Please design the stub axle for the wheels of a 125 kg switchgear truck. There are four on each truck, so 6,000 a year.

It stands out sideways from the truck's skirt, which is 3 mm sheet with a 10.2 hole. The wheel is 44 across and 14 wide, with a plastic hub of 12.18 bore. Its inner face runs 2 outside the skirt. The wheel must turn freely, and a fitter must be able to change it from outside.

The worst load comes while the contacts are pushed home and the truck leans on its two front wheels. They then carry the weight, 1,230 N, and at most 1,540 N with which the panel's rails hold the truck down: up to 1,400 N for each axle, at the middle of the wheel. The truck rolls slowly and seldom, in a dry room of up to 40 °C.

A short overhung axle in thin sheet needs a broad seat, or the wheel's load would rock it in its hole. So a collar 18 across lies on the skirt, and an M10 thread behind it takes a nut inside.

The journal is 12 across, which leaves 0.18 in the hub. Next to the collar it bends with 1,400 N × 7 mm / 170 mm³ = 58 MPa, little for this steel.

The collar is 1.9 thick and holds the wheel off the skirt. A groove 16.2 from the skirt takes a safety clip outside the wheel. Together they leave at most 0.75 of end play, and the wheel comes off once the clip is pulled.

All of this is round, so it is turned from free-cutting bar, which suits 6,000 a year. Only the 5 mm hexagon socket in the outer end is broached: a key there holds the axle while the nut is tightened. Zinc plating keeps off rust.

The part in build123d (millimetres):

```python
"""Axle."""

from math import acos, cos, radians, sin, sqrt, tan
from build123d import *

def polar(radius, angle, about=(0, 0)):
    return about[0] + radius * cos(radians(angle)), about[1] + radius * sin(radians(angle))


E_CLIP = {5: (11, 0.7), 6: (12, 0.7), 8: (16, 1), 10: (20, 1.2), 12: (23, 1.3)}  # DIN 6799 by groove: outside, thickness
WHEEL_WIDE = 14
WHEEL_GAP = 2
AXLE_D = 12


def on_z(z):
    return Plane.XY.offset(z)


def outline(corners):
    """A face through corners (u, v) or (u, v, radius)."""
    if sum(a[0] * b[1] - a[1] * b[0] for a, b in zip(corners, corners[1:] + corners[:1])) < 0:
        corners = corners[::-1]
    points, runs, edges = [Vector(*c[:2]) for c in corners], [], []
    for k, (corner, here) in enumerate(zip(corners, points)):
        if len(corner) == 2:
            runs.append([here])
            continue
        back, on = (points[k - 1] - here).normalized(), (points[(k + 1) % len(points)] - here).normalized()
        half, r = acos(back.dot(on)) / 2, corner[2]
        runs.append([here + back * (r / tan(half)), here + (back + on).normalized() * (r / sin(half) - r), here + on * (r / tan(half))])
    for run, following in zip(runs, runs[1:] + runs[:1]):
        if len(run) == 3:
            edges.append(Edge.make_three_point_arc(*run))
        if (following[0] - run[-1]).length > 1e-6:
            edges.append(Edge.make_line(run[-1], following[0]))
    return Face(Wire(edges))


def turned(profile, mode=Mode.ADD):
    """Revolves (radius, height) corners about z."""
    revolve(Plane.XZ * outline(profile), Axis.Z, mode=mode)


def groove(shaft_d, clip, start):
    """The corners of a DIN 6799 groove in a turned profile."""
    end = start + E_CLIP[clip][1] + 0.05
    return [(shaft_d / 2, start), (clip / 2, start), (clip / 2, end), (shaft_d / 2, end)]


def hexagon(flats):
    return outline([polar(flats / sqrt(3), 60 * k) for k in range(6)])


r, clip = AXLE_D / 2, WHEEL_GAP + WHEEL_WIDE + 0.2
with BuildPart() as axle:
    turned([(0, -14), (4.2, -14), (5, -13.2), (5, 0), (9, 0), (9, WHEEL_GAP - 0.1), (r, WHEEL_GAP - 0.1), *groove(AXLE_D, 10, clip), (r, clip + 4), (r - 1, clip + 5), (0, clip + 5)])
    extrude(on_z(clip + 5) * hexagon(5), -4, mode=Mode.SUBTRACT)

result = axle.part
```
